Each eye of the robot sits out to one side of the head on an arm, and one design must serve left and right.

Put the origin on the eye's axis, level with the middle of the head's crossbar; z looks forward and x points to the head. The crossbar ends in a shoulder at x = 37. From it a plug, 14.1 square and 8 long, points toward the eye, with a stud 0.35 high on its front face, 5 from the shoulder.

The eye's axle lies against a face at z = 8.5. It has a 32 mm disc and four springy pegs on an 11 mm square about the axis, 2.2 thick and 7.8 long. Their barbs catch 0.35 behind a ledge 5.8 deep.

The eye is light and spun by a finger. Both joints are made and undone by a child. 100,000 a year.

Left and right differ only by half a turn about the eye's axis, so an arm that is symmetrical top to bottom serves both. It is an injection-moulded ABS beam, about 17 square.

The socket opens at x = 37, 14.2 square, with half a degree of taper for the slide that cores it. Its front, top and bottom walls are slit 11 deep, through 3 mm holes 5 from the mouth. The stud snaps into the front one while the walls spring.

Behind the front face, four square blocks in the beam's corners carry the 2.2 peg holes. Each block ends 5.8 behind the face, and that end is the ledge for a barb. A core from the back forms these ends. A wall of 1.4 to 1.5 separates this room from the socket.

At the back the beam runs 6.5 deeper under the eye, to a 34 mm disc, 1.4 thick and open in the middle. Two more slides form the side slits.

CAD program (build123d, mm):

```python
"""Eye bracket."""

import functools
import math
from build123d import *

GRID = 11                    # pitch of the peg holes
DRAFT, ROUND_DRAFT = 0.6, 0.9
SKIN = 1.3                   # thickness of the front face
PEG_HOLE, PEG_BOSS = 2.2, 4
PEG_SEAT = 5.8               # depth of the ledge behind which a peg catches
HANGING = (Align.CENTER, Align.CENTER, Align.MAX)
DISC_T = 1.4
BEAM = 17
PLUG = 14.2
STUD_HOLE = 3
STUD_AT = 5
SEAM_W = 1
SLIT_L = 11                  # so far from the socket's mouth its slits run, and its walls spring
CROSS_ARM = 24
EYE_X = 61
HEEL = 6.5                   # from a bracket's beam back to its disc
DOME_D = 34


def lean(height, degrees=DRAFT):
    """What a drafted wall loses over its height."""
    return height * math.tan(math.radians(degrees))


def drafted(width, depth, start, end, at=(0, 0), taper=DRAFT, radius=0):
    """A block from z = start to z = end that narrows as it goes."""
    with BuildPart(mode=Mode.PRIVATE) as block:
        with BuildSketch(Plane((*at, start), x_dir=(1, 0, 0), z_dir=(0, 0, end - start))):
            RectangleRounded(width, depth, radius) if radius else Rectangle(width, depth)
        extrude(amount=abs(end - start), taper=taper)
    return block.part


def boss(diameter, start, end, at=(0, 0), taper=DRAFT):
    """A round post from z = start to z = end that narrows as it goes."""
    height, plane = abs(end - start), Plane((*at, start), x_dir=(1, 0, 0), z_dir=(0, 0, end - start))
    if not taper:
        return Solid.make_cylinder(diameter / 2, height, plane)
    return Solid.make_cone(diameter / 2, diameter / 2 - lean(height, taper), height, plane)


def rib(length, thickness, root, tip, at=(0, 0)):
    """A rib that measures length by thickness at its tip, and thickens toward its root."""
    grown = 2 * lean(abs(tip - root))
    return drafted(length + grown, thickness + grown, root, tip, at)


def peg_hole(face):
    """In the face at z = face; it narrows to its size at the ledge."""
    return boss(PEG_HOLE + 2 * lean(PEG_SEAT), face, face - PEG_SEAT)


def socket_slit():
    """A socket's hole and slit, through the wall on +z; the mouth is at x = 0, and the socket runs toward -x."""
    with BuildPart(mode=Mode.PRIVATE) as slit:
        with BuildSketch(Plane.XY.offset(PLUG / 2 - 1)):
            SlotOverall(2 * SLIT_L, SEAM_W)
            with Locations((-STUD_AT, 0)):
                Circle(STUD_HOLE / 2)
        extrude(amount=BEAM / 4)
    return slit.part


def peg_blocks(under, face):
    """In the corners of a beam, behind the four holes in its face; their ends are the ledges for the pegs' barbs."""
    return [rib(PEG_BOSS, PEG_BOSS, under, face - PEG_SEAT, (x, y)) for x in (-GRID / 2, GRID / 2) for y in (-GRID / 2, GRID / 2)]


BRACKET_L, BRACKET_BACK = EYE_X - CROSS_ARM, -BEAM / 2 - HEEL


def bracket_socket(beyond=0):
    return Rot(0, 90, 0) * drafted(PLUG + 2 * lean(beyond, 0.5), PLUG + 2 * lean(beyond, 0.5), BRACKET_L + beyond, PLUG / 2 + SKIN, taper=0.5)


def bracket_step():
    """The room behind the beam, beyond the disc's edge."""
    with BuildPart(mode=Mode.PRIVATE) as step:
        add(drafted(BRACKET_L + 0.3, BEAM + 0.8, BRACKET_BACK, -BEAM / 2, ((BRACKET_L + 0.3) / 2, 0), taper=0))
        add(boss(DOME_D + 2 * lean(HEEL, 2), -BEAM / 2, BRACKET_BACK, taper=2), mode=Mode.SUBTRACT)
    return step.part


@functools.cache
def make_eye_bracket():
    """The eye's axis is z, forward; the socket opens toward +x."""
    grown = 2 * lean(HEEL)
    with BuildPart(mode=Mode.PRIVATE) as core_out:
        add(drafted(2 * BEAM, PLUG + 0.4, BRACKET_BACK - DISC_T, -BEAM / 2, (BEAM - PLUG / 2, 0)))
        add(boss(DOME_D - 2 * SKIN, BRACKET_BACK - DISC_T, 0, taper=ROUND_DRAFT), mode=Mode.INTERSECT)
        add(drafted(PLUG, PLUG + 0.4, BRACKET_BACK - DISC_T, BEAM / 2 - SKIN))
        add(peg_blocks(BEAM / 2 - SKIN, BEAM / 2), mode=Mode.SUBTRACT)
    with BuildPart() as part:
        add(drafted(BRACKET_L + BEAM / 2 + grown, BEAM + 0.2 + grown, BRACKET_BACK, BEAM / 2, ((BRACKET_L - BEAM / 2) / 2, 0)))
        add(bracket_step(), mode=Mode.SUBTRACT)
        with Locations((0, 0, BRACKET_BACK)):
            Cylinder(DOME_D / 2, DISC_T, align=HANGING)
        add(core_out.part, mode=Mode.SUBTRACT)
        add(bracket_socket(), mode=Mode.SUBTRACT)
        with GridLocations(GRID, GRID, 2, 2):
            add(peg_hole(BEAM / 2), mode=Mode.SUBTRACT)
        add([Pos(BRACKET_L, 0, 0) * Rot(turn, 0, 0) * socket_slit() for turn in (-90, 0, 90)], mode=Mode.SUBTRACT)
    return part.part


result = make_eye_bracket()
```
